In a hand plane, the block under the blade slides forward and back to open or close the mouth. This part links that block to the screw that moves it.

Datum: an M4 tapped hole in the block's flat, vertical back face.

- The face reaches 5 mm above the hole and 10.5 mm below it.
- The moving screw has a groove 1.5 mm wide with a 7 mm neck, between 11 mm collars. The groove's centre is 16.7 mm below the datum and 2.5 mm behind the face.
- The screw's axis rises 12 degrees toward the rear, while the block slides level, by 1.5 mm.
- The block must drop into place from above with the screw already fitted.
- It moves only the slackened block and carries no cutting load.
- 20,000 a year, in dusty workshops.

Because the block comes down from above, the tab ends in an open fork that drops over the screw's neck. I blank and bend it from spring steel strip in a progressive die.

The strip is 1.2 mm thick, which leaves 0.3 mm of play in the 1.5 mm groove. The fork is 7.4 mm wide for the 7 mm neck, with prongs of 3.3 mm each side. They reach 4 mm past the screw's axis.

The lower leg is bent 12 degrees, so it stands square to the screw. As the block slides 1.5 mm level, the neck shifts 1.5 x sin 12 = 0.3 mm along the fork, which the open end allows. The inside bend radius is 4.8 mm, four thicknesses, so the hard strip does not crack. A 4.5 mm hole takes the M4 screw.

CAD program (FreeCAD, mm):

```python
"""Frog tab, drawn lying flat.

The origin is the M4 hole's centre on the block's back face; x runs down the face and z toward the rear.
"""

import math

import FreeCAD as App
import Part
from FreeCAD import Vector

M4_CLEAR = 4.5
TAB_T, TAB_W, TAB_TOP = 1.2, 14, 4.2
ADJUSTER_RISE = 12  # drill and tap for the moving screw pass over the boss under the plane's rear handle, and the tab is bent to suit
TAB_KNEE, TAB_LEG, TAB_PRONG, TAB_FORK_W = 8, 9, 4, 7.4
COS, SIN = math.cos(math.radians(ADJUSTER_RISE)), math.sin(math.radians(ADJUSTER_RISE))
TAB_BEND = 5 * TAB_T  # radius on the underside
TAB_SETBACK = TAB_BEND * math.tan(math.radians(ADJUSTER_RISE / 2))  # knee to either end of the bend


def on_leg(along, up=0):
    """Side-view point on the raised leg, measured from the knee and square to the underside."""
    return Vector(TAB_KNEE + along * COS - up * SIN, 0, along * SIN + up * COS)


def mid_bend(radius):
    """Side-view point halfway round the bend."""
    half = math.radians(ADJUSTER_RISE / 2)
    return Vector(TAB_KNEE - TAB_SETBACK + radius * math.sin(half), 0, TAB_BEND - radius * math.cos(half))


TAB_END = on_leg(TAB_LEG + TAB_PRONG)

# Bent strip, seen from the side
under_top = Vector(-TAB_TOP, 0, 0)
under_bend = Vector(TAB_KNEE - TAB_SETBACK, 0, 0)
under_leg = on_leg(TAB_SETBACK)
upper_end = on_leg(TAB_LEG + TAB_PRONG, TAB_T)
upper_leg = on_leg(TAB_SETBACK, TAB_T)
upper_bend = Vector(TAB_KNEE - TAB_SETBACK, 0, TAB_T)
upper_top = Vector(-TAB_TOP, 0, TAB_T)
side = Part.Wire([
    Part.LineSegment(under_top, under_bend).toShape(),
    Part.Arc(under_bend, mid_bend(TAB_BEND), under_leg).toShape(),
    Part.LineSegment(under_leg, TAB_END).toShape(),
    Part.LineSegment(TAB_END, upper_end).toShape(),
    Part.LineSegment(upper_end, upper_leg).toShape(),
    Part.Arc(upper_leg, mid_bend(TAB_BEND - TAB_T), upper_bend).toShape(),
    Part.LineSegment(upper_bend, upper_top).toShape(),
    Part.LineSegment(upper_top, under_top).toShape(),
])
side.translate(Vector(0, -TAB_W, 0))
strip = Part.Face(side).extrude(Vector(0, 2 * TAB_W, 0))

# Plan outline
outline = Part.makeBox(TAB_END.x + TAB_TOP, TAB_W, 40, Vector(-TAB_TOP, -TAB_W / 2, -20))
top_corners = [e for e in outline.Edges if e.BoundBox.ZLength > 1 and e.BoundBox.XMax < 0]
outline = outline.makeFillet(3, top_corners)
tip_corners = [e for e in outline.Edges if e.BoundBox.ZLength > 1 and e.BoundBox.XMin > TAB_KNEE]
outline = outline.makeFillet(1, tip_corners)

hole = Part.makeCylinder(M4_CLEAR / 2, 4 * TAB_T, Vector(0, 0, -2 * TAB_T))

# A round-ended slot along the raised leg, open at the tip
fork_start, fork_end = -0.3, 2 * TAB_PRONG
fork_r = TAB_FORK_W / 2
fork_z = -2 * TAB_T
near_right = Vector(fork_start, -fork_r, fork_z)
near_left = Vector(fork_start, fork_r, fork_z)
far_left = Vector(fork_end, fork_r, fork_z)
far_right = Vector(fork_end, -fork_r, fork_z)
slot = Part.Wire([
    Part.Arc(near_right, Vector(fork_start - fork_r, 0, fork_z), near_left).toShape(),
    Part.LineSegment(near_left, far_left).toShape(),
    Part.LineSegment(far_left, far_right).toShape(),
    Part.LineSegment(far_right, near_right).toShape(),
])
fork = Part.Face(slot).extrude(Vector(0, 0, 4 * TAB_T))
fork.Placement = App.Placement(on_leg(TAB_LEG), App.Rotation(Vector(0, 1, 0), -ADJUSTER_RISE))

result = strip.common(outline).cut(hole).cut(fork)
Part.show(result)
```
